- The turning half of a motor connector: leads come up through it and bend into a level barrel, whose axis is 10.7 mm above the motor's seat. The seat has a 16.5 mm hole under the neck; from 13 ahead of the swivel axis the motor's roof stands up to 0.7 above the seat.
- Base, heights from the seat: 14.1 mm hole up to 1, chamfered 0.55 below; spring sleeve gripping a 14 mm neck from 1 to 4.2; 18 mm bore to 7, to be sealed; track of 11 mm radius to 8.35 with a 15 degree block. Travel wanted: 330 degrees. Base corners: 16.6 mm radius, up to 5.2 high; a rib on its side: 13.7 mm radius, up to 8 high.
- Hood on top: the joint is level at 16 until 3.6 behind the swivel axis, then falls 24 degrees to a front end 24 ahead. One M2.5 screw, 8 behind the axis. The hood has a 7.4 mm wide pocket, 2.1 deep, at that front end.
- Four 1 mm and two 1.2 mm leads, in a 10.8 mm sleeve in the neck. Three are phases on a 325 V link, so elbow and hood must be earthed.
- 0.4 N·m from tugs; IP54. 12,000 a year.

Leads with crimped contacts cannot be pushed round a tight bend, so the elbow is an open tray: they are laid in and the hood closes it. Zinc die casting forms this shape with one slide, and only the neck and the screw hole are machined.

The neck is 17.9 mm where it turns in the 18 mm bore, with an O-ring groove, and 14 mm where the sleeve grips. Its 11.2 mm bore passes all six leads. The end is thinned to a 0.9 mm lip and flared by 0.55 mm under the loose base, warm, because cold zinc cracks easily. This saves a retaining ring in a place with no height for one.

A 15 degree lug runs in the track and, with the block, stops the travel at 330 degrees. The underside stays at 8.4 mm out to 13.3 mm radius, and comes down further out, just clear of the base's corners. In front a 7.2 mm tenon, 2 long, holds the hood's tip down, so one screw at the rear is enough. A sealant that stays soft closes the joint's edge.

The spring sleeve earths the elbow, and the screw draws elbow and hood together on bare metal, so the neck and the faces at the screw stay free of paint.

The model, in CadQuery:

```python
"""Connector elbow."""

import math
import cadquery as cq

PITCH = {2: 0.4, 2.5: 0.45, 3: 0.5}  # metric coarse threads
GLAND_W = 1.3  # groove for 1 mm cord
GLAND_DEPTH = 0.8
BASE_W = 24.8
ZINC_DRAFT = 1
NECK_D, NECK_END_D, NECK_BORE_D, NECK_PLAY = 18, 14, 11.2, 0.1
SLEEVE_TOP = 4.2
STOP_FLOOR = 7
LIP_TOP = 1.4
NECK_GLAND_AT = 5.1
STOP = (9.5, 11, 15)  # track: radii, and the width of block and lug in degrees
FLARE_T, FLARE = 0.9, 0.55  # the lip, and how far it is rolled out at 45 degrees
TURRET_R, TURRET_FROM, TURRET_TOP, TURRET_DRAFT = 11.3, 8.4, 11.6, 1.5
BARREL_R, BARREL_AT, BARREL_END = 9.6, 10.7, 33.3
SEAM_TOP, SEAM_KNEE, SEAM_ANGLE, SEAM_END = 16, -3.6, 24, 24
THROAT = [(13.3, TURRET_FROM), (17.3, 5.4, 2.5)]  # clears the base as the elbow turns
WAY_D, WAY_FROM = 14.7, -5.6  # cable way along the barrel
HUMP = [(WAY_FROM, 10.15), (14.2, 9.8), (18.7, 6.2), (18.9, 2)]  # floor over the throat
TONGUE_FROM = 6
TENON_R = 8.4
TENON_W = 7.2
TENON_L = 2
HOOD_SCREW_D = 2.5
HOOD_SCREW_AT = -8
HOOD_THREAD, HOOD_DRILL = 5, 6  # depths


def polar(r, angle):
    return (r * math.cos(math.radians(angle)), r * math.sin(math.radians(angle)))


def slope(angle):
    return math.tan(math.radians(angle))


def profile(points):
    """A closed outline; a point's third number rounds that corner."""
    flat = cq.Sketch().polygon([p[:2] for p in [*points, points[0]]])
    for x, y, r in (p for p in points if len(p) == 3):
        flat = flat.vertices(cq.selectors.NearestToPointSelector((x, y, 0))).fillet(r).reset()
    return flat


def turned(points, origin=(0, 0, 0)):
    """A half section in XZ, revolved about the upright axis through the origin."""
    return cq.Workplane("XZ", origin=origin).placeSketch(profile(points)).revolve(360, (0, 0, 0), (0, 1, 0))


def prism(points, half_width):
    """An outline in XZ, extruded to both sides."""
    return cq.Workplane("XZ", origin=(0, half_width, 0)).polyline(points).close().extrude(2 * half_width)


def blind(d, depth, thread_depth, at):
    """A threaded hole drilled down from a point, with its drill point; d is the thread's size."""
    core = d - PITCH[d]
    return turned([(0, 0), (d / 2, 0), (d / 2, -thread_depth), (core / 2, -thread_depth), (core / 2, -depth), (0, -depth - 0.3 * core)], at)


def barrel_cone(r1, r2, start, end):
    """A cone on the barrel's axis, from one x to another."""
    return cq.Workplane(obj=cq.Solid.makeCone(r1, r2, end - start, cq.Vector(start, 0, BARREL_AT), cq.Vector(1, 0, 0)))


def seam_height(x):
    return SEAM_TOP - max(x - SEAM_KNEE, 0) * slope(SEAM_ANGLE)


def under_seam():
    rear, floor = -2 * TURRET_R, -5
    return prism([(rear, floor), (SEAM_END, floor), (SEAM_END, seam_height(SEAM_END)), (SEAM_KNEE, SEAM_TOP), (rear, SEAM_TOP)], BASE_W)


def way_radius(x):
    return WAY_D / 2 - (BARREL_END - x) * slope(ZINC_DRAFT)


def cable_way():
    """The cored way along the barrel; it opens toward the nose."""
    return barrel_cone(way_radius(WAY_FROM), way_radius(BARREL_END), WAY_FROM, BARREL_END)


def way_floor():
    """The cable way's floor over the throat; where it rises above the seam it is a tongue, which the hood slides over."""
    tongue = barrel_cone(way_radius(TONGUE_FROM) - 0.1, way_radius(TONGUE_FROM) - 0.35, TONGUE_FROM, SEAM_END)
    return under_seam().union(tongue).intersect(prism([(WAY_FROM, 2), *HUMP], BARREL_R))


def tenon():
    """It stands out of the elbow's end face, and holds the hood's front down and in line."""
    return (
        barrel_cone(TENON_R + 0.1, TENON_R - 0.1, SEAM_END - 2, SEAM_END + TENON_L)
        .intersect(cq.Workplane().box(2 * BARREL_END, TENON_W, BARREL_AT, centered=(True, True, False)))
        .cut(cable_way())
    )


def turret_edge(z):
    """A point of the turret's wall, which is drafted both ways from the barrel's axis."""
    return (TURRET_R - abs(z - BARREL_AT) * slope(TURRET_DRAFT), z)


def connector_skin():
    """The barrel, rounded off behind the swivel, to just above the seam."""
    top = SEAM_TOP + 1
    room = turned([(0, 0), turret_edge(0), turret_edge(BARREL_AT), turret_edge(top), (0, top)]).union(
        cq.Workplane().box(BARREL_END, BASE_W, top, centered=(False, True, False))
    )
    throat = turned([(0, 0), (THROAT[1][0] + 0.15, 0), THROAT[1], THROAT[0], (0, TURRET_FROM)])
    return (
        cq.Workplane("YZ", origin=(-TURRET_R - 1, 0, BARREL_AT))
        .circle(BARREL_R)
        .extrude(BARREL_END + TURRET_R + 1)
        .intersect(room)
        .cut(throat)
    )


def neck_section(end):
    """Half section of the elbow's neck, with the given points for its lower end."""
    large, small, floor = (NECK_D - NECK_PLAY) / 2, NECK_END_D / 2, NECK_D / 2 - GLAND_DEPTH
    step, lip, core = SLEEVE_TOP + 0.1, small - FLARE_T, NECK_BORE_D / 2 - 0.6
    return [(core, TURRET_FROM), (core, LIP_TOP + 1), (lip - 0.05, LIP_TOP), *end, (small, step), (large - 0.2, step), (large, step + 0.2),
            (large, NECK_GLAND_AT), (floor, NECK_GLAND_AT), (floor, NECK_GLAND_AT + GLAND_W), (large, NECK_GLAND_AT + GLAND_W),
            (large, STOP_FLOOR + 0.1), (STOP[0] - 0.2, STOP_FLOOR + 0.1), (STOP[0] - 0.15, TURRET_FROM)]


def flared_end():
    outer, bend = NECK_END_D / 2, FLARE_T * math.cos(math.radians(45))
    return [(outer - FLARE_T, FLARE - FLARE_T * slope(22.5)), (outer + FLARE - bend, -bend), (outer + FLARE, 0), (outer, FLARE)]


def stop_lug():
    inner, outer = STOP[0] - 0.5, STOP[1] - 0.1
    start, end = 180 - STOP[2] / 2, 180 + STOP[2] / 2
    return (
        cq.Workplane("XY", origin=(0, 0, STOP_FLOOR + 0.1))
        .moveTo(*polar(inner, start))
        .lineTo(*polar(outer, start))
        .threePointArc(polar(outer, 180), polar(outer, end))
        .lineTo(*polar(inner, end))
        .threePointArc(polar(inner, 180), polar(inner, start))
        .close()
        .extrude(TURRET_FROM - STOP_FLOOR - 0.1)
    )


def elbow_body(end):
    """The elbow without its screw hole."""
    skin = connector_skin()
    turret = turned([(0, TURRET_FROM), turret_edge(TURRET_FROM), turret_edge(BARREL_AT), (*turret_edge(TURRET_TOP), 0.8), (0, TURRET_TOP)])
    bore = cq.Workplane("XY", origin=(0, 0, LIP_TOP)).circle(NECK_BORE_D / 2).extrude(BARREL_AT - LIP_TOP, taper=ZINC_DRAFT)
    return (
        skin.union(turret)
        .intersect(under_seam())
        .cut(cable_way())
        .union(way_floor().intersect(skin))
        .union(tenon())
        .union(turned(neck_section(end)))
        .union(stop_lug())
        .cut(bore)
    )


def make_connector_elbow():
    return elbow_body(flared_end()).cut(blind(HOOD_SCREW_D, HOOD_DRILL, HOOD_THREAD, (HOOD_SCREW_AT, 0, SEAM_TOP)))


result = make_connector_elbow()
```
